Design the support that holds one reaction wheel at an angle on a satellite's inner wall.

- Datum: a point on the wall, x along it, z out from it.
- Wall: four M4 threaded inserts at x = -99 and +96.5, y = ±60 mm.
- Wheel: flat round base, 148 mm across, about 1.9 kg. Its centre lies at x = -7, z = 44.5 mm, and its axis leans 30° from z toward -x.
- Its three M4 screws stand on a 69 mm radius, one of them toward +y, and reach 4 mm below the base.
- A connector 20 mm across sticks out 22 mm behind the base, 45 mm from its centre on the high side; its cable needs room.
- Launch load: 160 N in any direction.
- Four a year, working in vacuum.

A tilted seat with room behind it suggests a folded strip: toe, sloping deck, upright leg and second toe. With the wall it closes a triangle, so loads along the deck go into the legs as push and pull. Laser cutting and three bends make it without tooling, and 5052-H32 folds well. The inside radius is one thickness; handbooks advise about one and a half for 4 mm sheet, so the bends must be tried on scrap first.

The sheet is 4 mm thick, which gives the wheel's M4 screws one diameter of thread and needs no nuts behind. The deck is 168 mm long and 158 mm wide, so the 148 mm base stays on the flat between the bends. As a simple beam under 160 N square to it, it sees 160 x 168 / 4 / 421 = 16 MPa.

A 24 mm hole passes the connector, on the high side where the deck stands furthest from the wall. The toes' 4.5 mm holes lie 9 mm from their ends, clear of the bends.

The part in OpenSCAD (millimetres):

```openscad
// Wheel bracket.

$fn = 96;
eps = 0.1;

CLEAR_4 = 4.5;
WHEEL_CANT = 30;
WHEEL_DECK = 168;
WHEEL_BRACKET_W = 152;
WHEEL_BRACKET_T = 4;
WHEEL_TOE = 32;
WHEEL_LOW = -76;
WHEEL_HIGH = [WHEEL_LOW + WHEEL_DECK * cos(WHEEL_CANT), WHEEL_DECK * sin(WHEEL_CANT)];
WHEEL_BRACKET = [
    [WHEEL_LOW - WHEEL_TOE, 0],
    [WHEEL_LOW, 0],
    WHEEL_HIGH,
    [WHEEL_HIGH[0], 0],
    [WHEEL_HIGH[0] + WHEEL_TOE + 4, 0]
];
WHEEL_FEET = [
    for (x = [WHEEL_BRACKET[0][0] + 9, WHEEL_BRACKET[4][0] - 9], y = [-60, 60]) [x, y]
];
WHEEL_SCREW_R = 69;
FEED_R = 45;

function polar(r, bearing) = r * [cos(bearing), sin(bearing)];

function ring_of(r, count, start = 0) =
    [for (k = [0 : count - 1]) polar(r, start + 360 * k / count)];

function unit(v) = v / norm(v);

function reversed(list) = [for (k = [len(list) - 1 : -1 : 0]) list[k]];

// Arc of radius r that rounds the corner p between a and b.
function arc(a, p, b, r) =
    let (
        u = unit(a - p),
        v = unit(b - p),
        half = acos(u * v) / 2,
        centre = p + unit(u + v) * r / sin(half),
        from = p + u * r / tan(half) - centre,
        start = atan2(from[1], from[0]),
        sweep = (cross(p - a, b - p) > 0 ? 1 : -1) * (180 - 2 * half),
        steps = ceil($fn * abs(sweep) / 360)
    )
    [for (k = [0 : steps]) centre + polar(r, start + sweep * k / steps)];

// The path with its left turns and right turns rounded.
function rounded(path, r_left, r_right) =
    let (last = len(path) - 1)
    concat(
        [path[0]],
        [
            for (k = [1 : last - 1])
                let (turn = cross(path[k] - path[k - 1], path[k + 1] - path[k]))
                each arc(path[k - 1], path[k], path[k + 1], turn > 0 ? r_left : r_right)
        ],
        [path[last]]
    );

// Holes down the z of the pattern's plane.
module holes(pattern, d, depth) {
    for (p = pattern)
        translate([p[0], p[1], -depth - eps])
            cylinder(d = d, h = depth + 2 * eps);
}

// A strip that lies left of the (x, z) line, each bend with an inside radius of one thickness.
module bent(line, thickness, width) {
    last = len(line) - 1;
    ways = [for (k = [0 : last - 1]) unit(line[k + 1] - line[k])];
    lefts = [for (way = ways) [-way[1], way[0]]];
    mitres = concat(
        [lefts[0]],
        [for (k = [1 : last - 1]) (lefts[k - 1] + lefts[k]) / (1 + lefts[k - 1] * lefts[k])],
        [lefts[last - 1]]
    );
    other = [for (k = [0 : last]) line[k] + thickness * mitres[k]];

    rotate([90, 0, 0])
        linear_extrude(height = width, center = true)
            polygon(concat(
                rounded(line, 2 * thickness, thickness),
                reversed(rounded(other, thickness, 2 * thickness))
            ));
}

module wheel_seat() {
    translate([WHEEL_LOW, 0, 0])
        rotate([0, -WHEEL_CANT, 0])
            translate([WHEEL_DECK / 2 - 2, 0, WHEEL_BRACKET_T])
                children();
}

WHEEL_MOUNTS = ring_of(WHEEL_SCREW_R, 3, 90);

difference() {
    bent(WHEEL_BRACKET, WHEEL_BRACKET_T, WHEEL_BRACKET_W + 6);
    translate([0, 0, WHEEL_BRACKET_T])
        holes(WHEEL_FEET, CLEAR_4, WHEEL_BRACKET_T);
    wheel_seat() {
        holes(WHEEL_MOUNTS, 4, WHEEL_BRACKET_T);
        holes([[FEED_R, 0]], 24, WHEEL_BRACKET_T);
    }
}
```
